A toy robot's hand turns and tilts on a small ball joint. This piece is fixed in the hand and carries the ball.

- **Datum:** the ball's centre, z toward the fingers.
- **Forearm:** its socket takes a 5 mm ball, pressed by an O-ring from behind. The mouth lets a round stem of 3.2 mm tilt 14 degrees each way.
- **Hand:** two halves close round the piece from either side. Their end wall runs from z = 5.3 to 6.9 and has an opening 3.26 mm square. Behind it the hand is hollow, and a screw post begins at z = 8.2.
- The piece must not turn or pull out of the hand.
- **Loads:** 90 N pull; 0.34 N m in bending at the end of the tilt.
- **Use:** indoors, handled often.
- **Number:** 100,000 a year.

The forearm's mouth caps the stem at 3.2 mm, so strength has to come from the material. In bending the stem sees 340 / 3.2 = 106 MPa. That rules out acetal and ABS and is near the limit of PA6-GF30 once it has taken up moisture. I use that nylon and mark the bending case as the first to test. The pull is easy: 90 / 8.0 = 11 MPa.

Where the stem enters the hand it becomes a 3.2 mm square, which keys it in the opening. Behind the wall a crossbar 5.6 mm long and 1.1 mm thick overhangs 1.2 mm on two sides and takes the pull. It ends at z = 8.0, just clear of the screw post. The hand's halves close over all this, so no pin or glue is needed.

A 1.2 mm hole across the ball cores its thickest part. The piece is injection moulded in one.

The part in build123d (millimetres):

```python
"""Wrist stem. Origin at the ball's centre; here z runs away from the fingers, so the brief's z = 5.3 is z = -5.3."""

import math
from build123d import *

THIN = 1.3  # the hand's end wall is 0.3 thicker than this
WRIST_D = 5
WRIST_STEM = 3.2
HAND_RIM = [(0, 9.2, -21.4, -5.3), (2.2, 9.15, -21.35, -5.35)]
X = Vector(1, 0, 0)
Z = Vector(0, 0, 1)


def slope(degrees):
    return math.tan(math.radians(degrees))


def block(x, y, z):
    """A box between the given (low, high) pairs."""
    (x0, x1), (y0, y1), (z0, z1) = sorted(x), sorted(y), sorted(z)
    return Solid.make_box(x1 - x0, y1 - y0, z1 - z0, Plane((x0, y0, z0)))


def rod(at, way, diameter, length, draft=0.0):
    """A round pin, boss or hole that starts at a point with that diameter, and widens along way by its draft."""
    plane = Plane(at, z_dir=way)
    if draft:
        return Solid.make_cone(diameter / 2, diameter / 2 + length * slope(draft), length, plane)
    return Solid.make_cylinder(diameter / 2, length, plane)


def ball(at, diameter, pole=Z):
    return Solid.make_sphere(diameter / 2, Plane(at, z_dir=pole))


top = HAND_RIM[0][3]
with BuildPart() as stem:
    add([ball((0, 0, 0), WRIST_D, X), rod((0, 0, 0), -Z, WRIST_STEM, -top)])
    add(block((-WRIST_STEM / 2, WRIST_STEM / 2), (-WRIST_STEM / 2, WRIST_STEM / 2), (top, top - 2)))
    add(block((-WRIST_STEM / 2, WRIST_STEM / 2), (-2.8, 2.8), (top - THIN - 0.3, top - THIN - 1.4)))
    add(rod(X * -3, X, 1.2, 6), mode=Mode.SUBTRACT)  # cores the ball

result = stem.part
```
